Plastic body panels of a robot are glued to small brackets, which are screwed under a steel plate 30 mm in from the panel. The panel's inner face leans in by 1.1 mm over the first 22 mm below the plate, and the bracket should let it shift about 2 mm in or out, so that the seams can be set before the screw is tightened. At most places an M5 screw with a 10 mm washer comes from below; at four of the twelve in each robot it comes from above into a square nut, 13 x 13 x 4 mm, which must not turn. A hand pulling at a panel loads one bracket with up to 75 N, and 2,400 are needed a year.

At 2,400 a year a small mould pays, and everything can be shaped for one straight pull. ABS bonds well to plastic panels and gives a little when one is knocked.

The glue face is 20 mm wide and 22 mm high and leans with the panel, so the adhesive film stays even. 75 N on some 430 mm² is under 0.2 MPa. That wall is only 2.7 mm thick at the base and 1.5 mm at its free edge; two side walls slope from it down to the toe and brace it against the 4 mm base.

The screw passes through a slot of 9 x 6.4 mm, which gives an M5 screw 2 mm of travel each way, toward the panel and back. The pocket between the side walls is 15 mm wide: the washer lies flat in it, and the square nut fits but can't turn. Under the plate the pocket opens downward, so a dab of soft sealant must hold the nut until the screw catches it, and still let it slide when the seams are set.

Walls, pocket and slot have 1° of draft. The toe's edge is bevelled on the side that meets the plate.

The part in FreeCAD (millimetres):

```python
"""Lower lug, drawn upside down: z = 0 lies against the plate and z points down; the panel is at x = 0, on the +x side."""

import math

import FreeCAD as App
import Part
from FreeCAD import Vector

WAIST_Z = 160
SEAM_Z = 348
TUCK = 20
LUG_W, LUG_H, LUG_T, LUG_TOE, LUG_REACH, LUG_HOLE, LUG_SLOT, LUG_LEAD = 20, 22, 4, 12, 39, 30, (9, 6.4), (3, 1)
BASE_Z = 128
DRAFT = math.tan(math.radians(1))
UP = Vector(0, 0, 1)


def tuck(z):
    return TUCK * ((z - WAIST_Z) / (SEAM_Z - WAIST_Z)) ** 2


def rectangle(x, y, z):
    """Rectangle about the z axis, from its half sizes."""
    return Part.makePolygon([Vector(-x, -y, z), Vector(x, -y, z), Vector(x, y, z), Vector(-x, y, z), Vector(-x, -y, z)])


def rounded_rectangle(x0, x1, y, r, z):
    """Rectangle with round corners of radius r about the corners of a core from (x0, -y) to (x1, y)."""
    return Part.Wire([
        Part.makeLine(Vector(x0, -y - r, z), Vector(x1, -y - r, z)),
        Part.makeCircle(r, Vector(x1, -y, z), UP, 270, 360),
        Part.makeLine(Vector(x1 + r, -y, z), Vector(x1 + r, y, z)),
        Part.makeCircle(r, Vector(x1, y, z), UP, 0, 90),
        Part.makeLine(Vector(x1, y + r, z), Vector(x0, y + r, z)),
        Part.makeCircle(r, Vector(x0, y, z), UP, 90, 180),
        Part.makeLine(Vector(x0 - r, y, z), Vector(x0 - r, -y, z)),
        Part.makeCircle(r, Vector(x0, -y, z), UP, 180, 270),
    ])


def slot(x, half, r, z):
    """Slot along x with its end centres at x - half and x + half."""
    return Part.Wire([
        Part.makeLine(Vector(x - half, -r, z), Vector(x + half, -r, z)),
        Part.makeCircle(r, Vector(x + half, 0, z), UP, 270, 450),
        Part.makeLine(Vector(x + half, r, z), Vector(x - half, r, z)),
        Part.makeCircle(r, Vector(x - half, 0, z), UP, 90, 270),
    ])


lean = tuck(BASE_Z - LUG_H) - tuck(BASE_Z)

inset = LUG_H * DRAFT
lug = Part.makeLoft([
    rectangle(LUG_REACH, LUG_W / 2, 0),
    rectangle(LUG_REACH - inset, LUG_W / 2 - inset, LUG_H),
], True, True)

outline = [(0, 0), (-lean, LUG_H), (-lean - 1.8, LUG_H), (-LUG_REACH - 1, LUG_TOE), (-LUG_REACH, LUG_LEAD[1]), (LUG_LEAD[0] - LUG_REACH, 0)]
side = Part.Face(Part.makePolygon([Vector(x, -LUG_W, z) for x, z in outline + outline[:1]]))
lug = lug.common(side.extrude(Vector(0, 2 * LUG_W, 0)))

corner = 1.2
x1 = -lean - 1.8 - corner
x0 = -lean - 1.8 - LUG_REACH + corner
y = (LUG_W - 5) / 2 - corner
pocket = Part.makeLoft([
    rounded_rectangle(x0, x1, y, corner, LUG_T),
    rounded_rectangle(x0, x1, y, corner + LUG_H * DRAFT, LUG_T + LUG_H),
], True, True)
floor_edges = [e for e in pocket.Edges if e.CenterOfMass.z < LUG_T + 0.01]
pocket = pocket.makeFillet(0.8, floor_edges)
lug = lug.cut(pocket)

half = (LUG_SLOT[0] - LUG_SLOT[1]) / 2
radius = LUG_SLOT[1] / 2
depth = LUG_T + 1
hole = Part.makeLoft([
    slot(-LUG_HOLE, half, radius, 0),
    slot(-LUG_HOLE, half, radius + depth * DRAFT, depth),
], True, True)
lug = lug.cut(hole)

result = lug
Part.show(result)
```
